One end of a cable drum turns on this journal, and the drum's cable has to pass through it to a slip ring collector. Datum: the outer face of the drum's 10 mm steel end web, which has a 40.4 hole for it.

- Cable: 13 across, clamped at the journal's outer end by an M20 x 1.5 gland with 9 of thread.
- Bearing: bore 30, from 27 to 65 out.
- A fixed plate with a 45 hole stands from 15 to 25 out.
- The collector's hub, bore 30, starts 73 out and is 114 long. It grips the journal with a set screw 6 from its start, and the gland must fit inside it.
- Radial load 0.4 kN at the bearing, 23 rpm.
- 60 a year.

Cable and bearing squeeze this part from both sides: 30 outside, and room for a 13 mm cable and an M20 thread inside. An 18.5 bore leaves walls of 5.75, and 5 under the thread. The load bends it at the web with 0.4 kN x 43 = 17 N m, only about 8 MPa, so a hollow journal is safe.

I turn it from S355 bar, which welds well, and drill it from both ends. A 40 spigot, 10 long, fills the web's hole and centres the part for welding. A 55 shoulder lies flat on the web, squares the journal and gives the weld its edge. It ends 12 out, 3 short of the fixed plate.

The journal ends at 135, so 62 mm lies in the collector's hub and the gland still fits within its length. The last 12 mm are threaded for the gland. Lead-ins of 1 mm help the bearing on.

The model, in OpenSCAD:

```openscad
// Spindle.

$fn = 96;

PLATE = 10;
LEAD_IN = 1;
DRUM_SHAFT_D = 30;
DRUM_HUB_D = 55;
DRUM_SPIGOT = 40;
// the hollow far journal takes the cable to the slip rings
SPINDLE_BORE = 18.5;
SPINDLE_HUB_L = 12;
SPINDLE_L = 135;
GLAND_D = 20;
GLAND_THREAD = 12;

rotate_extrude()
    polygon([
        // journal
        [DRUM_SHAFT_D / 2 - LEAD_IN, SPINDLE_L],
        [DRUM_SHAFT_D / 2, SPINDLE_L - LEAD_IN],
        [DRUM_SHAFT_D / 2, SPINDLE_HUB_L],
        // hub
        [DRUM_HUB_D / 2 - LEAD_IN, SPINDLE_HUB_L],
        [DRUM_HUB_D / 2, SPINDLE_HUB_L - LEAD_IN],
        [DRUM_HUB_D / 2, 0],
        // spigot
        [DRUM_SPIGOT / 2, 0],
        [DRUM_SPIGOT / 2, -PLATE + LEAD_IN],
        [DRUM_SPIGOT / 2 - LEAD_IN, -PLATE],
        // bore
        [SPINDLE_BORE / 2, -PLATE],
        [SPINDLE_BORE / 2, SPINDLE_L - GLAND_THREAD],
        [GLAND_D / 2, SPINDLE_L - GLAND_THREAD],
        [GLAND_D / 2, SPINDLE_L]
    ]);
```
